Under the pan of our laboratory balance a sliding pin carries the load and gives way when somebody leans on the pan. All heights are from the lower end of the block that guides it.

The block has two PTFE-lined bushes, 6 mm bore, at 0 to 6 mm and 44 to 50 mm. A spring round the pin pushes up under a DIN 6799 clip, size 4 and 0.7 mm thick, which rests against the block at 44 mm. The spring gives 3.1 N, and 3.8 N once the pin has sunk by its full 1.6 mm.

The pan's stem sits on top. Its socket is a 30° cone, 5.8 mm wide at its mouth at 68.2 mm, narrowing to a 2.5 mm vent. The stem must stay put with the load 40 mm off the axis, yet lift off by hand.

The pan's underside is at 76.9 mm, the floor at -3.5 mm. A strong magnet's case begins 33 mm from the axis. Spilt water or ethanol may reach the pin. Annual quantity: 3,000.

The pin must slide freely, resist spills and ignore the magnet. Stainless steel 303 is practically non-magnetic and turns well. After turning, the shank is ground to 5.96 mm, which leaves 0.04 mm in the bushes, so it slides without rocking much.

It is 75.5 mm long. The lower end stands 0.5 mm out of its bush and, fully sunk, is still 1.4 mm above the floor. A 0.3 mm chamfer there leads it into the bushes.

The top is a cone of 15° a side. With friction helping, its 6 mm of contact should keep the stem from tipping under a load at the rim, which a test must show. It also lets go: at a friction coefficient of 0.2, only a cone under about 11° a side would stick.

The clip's groove is 4 mm across and the weakest section. With 3.8 N at 40 mm, about 140 N mm reaches it, or 140 / 6.3 = 22 MPa. It lies just below the upper bush and moves away from it as the pin sinks.

The part in FreeCAD (millimetres):

```python
"""Pan pin. The lower end of the block that guides it is at z = 13, so heights here are 13 mm more than in the text."""

import math
import FreeCAD as App
import Part
from FreeCAD import Vector

HANGER_WINDOW = (39, 57)
PIN_D = 6
PIN_Z = (12.5, 88)
CLIP_T = 0.7
STEM_Z = 81.2
CONE_D = 5.8
CONE_ANGLE = 15
CLIP_Z = HANGER_WINDOW[1] - CLIP_T


def turned(points):
    corners = [Vector(r, 0, z) for r, z in points]
    face = Part.Face(Part.makePolygon(corners + corners[:1]))
    return face.revolve(Vector(0, 0, 0), Vector(0, 0, 1), 360)


PIN_R, GROOVE_R, GROOVE_W = PIN_D / 2 - 0.02, 2, 0.75  # groove for a DIN 6799 clip 4
CONE_SLOPE = math.tan(math.radians(CONE_ANGLE))
CONE_Z, TIP_R = STEM_Z - (PIN_R - CONE_D / 2) / CONE_SLOPE, CONE_D / 2 - (PIN_Z[1] - STEM_Z) * CONE_SLOPE

z0, z1 = PIN_Z
pin = turned([(0, z0), (PIN_R - 0.3, z0), (PIN_R, z0 + 0.3), (PIN_R, CLIP_Z), (GROOVE_R, CLIP_Z), (GROOVE_R, CLIP_Z + GROOVE_W), (PIN_R, CLIP_Z + GROOVE_W),
              (PIN_R, CONE_Z), (TIP_R, z1), (0, z1)])

result = pin
Part.show(result)
```
